- The main hinge of a rock breaker's boom turns on this pin. Distances run from the boom's middle plane; both sides are alike unless noted.
- Cheeks: 292 to 322 mm, bored 70.
- Boom's bronze bushes: 199.5 to 279.5, bore 70, wanted play 0.15. Between them the boss is bored 80.
- Far side only: a collar from 322 to 362, with an M16 bolt across it at 342, in a 17 mm hole.
- Fitted from the near side, where an M16 × 1.5 grease nipple with 8 mm of thread must feed both bushes.
- Load: up to 238 kN on each side, from cylinders at relief pressure.
- Motion: 108°, slow and frequent, in stone dust.
- 60 a year.

Strength comes first. With each side's load taken at the bush's middle, 67.5 mm from the cheek's, the pin bends with 16 kN m. On 69.85 mm that is 479 N/mm², and about 560 where the grease hole crosses the pin. Structural steel would yield; quenched and tempered 42CrMo4 has about 650 at this size. The margin is modest, but this load comes only at relief pressure.

The pin is turned, induction hardened and ground, because dust would score a soft surface. It is 706 long: 20 mm stand out on the near side, and 2 beyond the collar. A single 17 mm cross hole at 342 takes the keeper bolt, which stops both turning and sliding. The ends have chamfers 3 mm long for driving in.

A 14.5 mm greaseway runs 160.5 deep from the near end to a 6 mm cross hole at 187.5. That opens beside the near bush, into the 80 mm bore, so one nipple fills the space between the bushes and feeds both.

The model, in CadQuery:

```python
"""Foot pin."""

import math
import cadquery as cq

big_pin = 70
pin_play, pin_chamfer, pin_proud, pin_end = 0.15, 3, 20, 2
bush_length = 80
bush_inset = 9.5
seat_depth = bush_inset + bush_length
shim_t = 2.5
end_play = 0.5
side_gap = shim_t + end_play
collar_length = 40
keeper_hole = 17
nipple_d = 16
nipple_thread = 8
greaseway_d, grease_outlet = 14.5, 6
cheek_w, cheek_t = 292, 30  # leaves 15 between the lift cylinders' glands and the boom


def drill_point(d):
    return d / 2 / math.tan(math.radians(59))


foot_boss_half = cheek_w - side_gap
cheek_outside = cheek_w + cheek_t

# A pin through a fork with a collar on its far side.
near = cheek_outside + pin_proud
far = -cheek_outside - collar_length - pin_end
keeper = -cheek_outside - collar_length / 2
grease = foot_boss_half - seat_depth - 12

r = (big_pin - pin_play) / 2
pin_profile = [(0, far), (r - pin_chamfer / 2, far), (r, far + pin_chamfer), (r, near - pin_chamfer),
               (r - pin_chamfer / 2, near), (0, near)]
pin = cq.Workplane("XZ").polyline(pin_profile).close().revolve(360, (0, 0), (0, 1))

keeper_bore = cq.Workplane("YZ").center(0, keeper).circle(keeper_hole / 2).extrude(big_pin, both=True)

floor, tapped = grease - grease_outlet, near - nipple_thread - 4
point = drill_point(greaseway_d)
greaseway = (
    cq.Workplane("XZ")
    .polyline([(0, floor - point), (greaseway_d / 2, floor), (greaseway_d / 2, tapped), (nipple_d / 2, tapped),
               (nipple_d / 2, near), (0, near)])
    .close()
    .revolve(360, (0, 0), (0, 1))
)
outlets = cq.Workplane("YZ").center(0, grease).circle(grease_outlet / 2).extrude(big_pin, both=True)

result = pin.cut(keeper_bore).cut(greaseway).cut(outlets)
```
